We need 20,000 a year of a lift-off part that keeps dust off a stack of microscope slides, shows how many are left, and holds back all but the bottom one as it is pushed out at the front. It goes over an upright magazine, open at the front, which measures 82 mm wide and 33 mm deep at seat level and rises 91.7 mm above the seats. The magazine's flanks lean in by 0.5°, its back by 1°, and its front is upright. Four corner seats, tilted 0.5° up towards the back, project 2 mm before and behind it and start 39.2 mm either side of the middle. The slides' floor lies 1.65 mm below the front seats; slides are up to 76.2 mm long and 1.0 to 1.2 mm thick. The second slide pushes forward with about 1 N. The part is wiped with water, ethanol and bleach, and must be cheap.

The user must see the stack, and cost matters, so this is a clear polystyrene injection moulding. Polystyrene withstands dilute bleach. Ethanol wiping still has to be tested for crazing.

It is a sleeve with a closed top and 2.2 mm walls, with about 0.4 mm of play around the magazine. The 0.5° draft, together with the tilted seats, brings the front wall upright. The ceiling is 92.8 mm above the rim, about 1 mm clear of the magazine, so only the rim bears.

A front notch, 78.4 mm wide and 3 mm high, lets the slide out. In its middle a 37 mm strip comes down level with the rim, so it hangs 1.65 mm above the floor: one 1.2 mm slide passes, two of 1.0 mm do not. Its lower edge is square, since a chamfer would let the second slide wedge under and lift the cover. A lip above the notch, 60 mm wide and 4.5 mm deep, stiffens the wall there.

The part in CadQuery (millimetres):

```python
"""Cover."""

from math import radians, tan
import cadquery as cq

DRAFT, CORE_DRAFT, RIB_DRAFT, SHUT_OFF_DRAFT = 0.5, 1, 2, 3
SLOPE = tan(radians(DRAFT))
EDGE_R, INSIDE_R = 0.8, 0.5
SLIDE_L = 76
ROOM_W = SLIDE_L + 1.4
MOUTH_LEAD = 0.5  # lead-in on the magazine's side walls, which the notch matches
MAGAZINE_D = 33
COVER_WALL, COVER_R, COVER_PLAY = 2.2, 2, 0.4
COVER_W, COVER_D = 87.2, MAGAZINE_D + 2 * (COVER_PLAY + COVER_WALL)  # at the rim; its walls have draft
COVER_H = 95  # its ceiling stays 1 clear of the magazine's top
NOTCH_W, NOTCH_H = ROOM_W + 2 * MOUTH_LEAD, 3
GATE_W = 37
LIP_W, LIP_D, LIP_T, LIP_R = 60, 4.5, 2, 3.5


def cover_room():
    """The inside of the cover."""
    return (
        cq.Workplane("XY")
        .rect(COVER_W - 2 * COVER_WALL, COVER_D - 2 * COVER_WALL)
        .extrude(COVER_H - COVER_WALL, taper=DRAFT)
        .edges("not <Z")
        .fillet(INSIDE_R)
    )


cover = (
    cq.Workplane("XY")
    .placeSketch(cq.Sketch().rect(COVER_W, COVER_D).vertices().fillet(COVER_R))
    .extrude(COVER_H, taper=DRAFT)
    .faces(">Z")
    .edges()
    .fillet(EDGE_R)
)

# Lip above the exit notch: it stiffens the wall's free edge at the gate
lip = (
    cq.Workplane("XY", origin=(0, -COVER_D / 2, NOTCH_H))
    .placeSketch(cq.Sketch().rect(LIP_W, 2 * LIP_D).vertices().fillet(LIP_R))
    .extrude(LIP_T, taper=RIB_DRAFT)
)
cover = cover.union(lip).cut(cover_room())

# Exit notch
notch_top_w = NOTCH_W - 2 * NOTCH_H * tan(radians(SHUT_OFF_DRAFT))
notch = (
    cq.Workplane("XZ")
    .polyline(
        [
            (-NOTCH_W / 2, 0),
            (NOTCH_W / 2, 0),
            (notch_top_w / 2, NOTCH_H),
            (-notch_top_w / 2, NOTCH_H),
        ]
    )
    .close()
    .extrude(COVER_D)
)
cover = cover.cut(notch)

# Gate: the strip in the notch that holds back all but the bottom slide; it ends level with the rim, in a square edge under which nothing wedges
gate_y = (COVER_WALL - COVER_D) / 2 + SLOPE * NOTCH_H
gate = (
    cq.Workplane(cq.Plane(origin=(0, gate_y, NOTCH_H), xDir=(1, 0, 0), normal=(0, 0, -1)))
    .rect(GATE_W, COVER_WALL)
    .extrude(NOTCH_H, taper=CORE_DRAFT)
)

result = cover.union(gate)
```
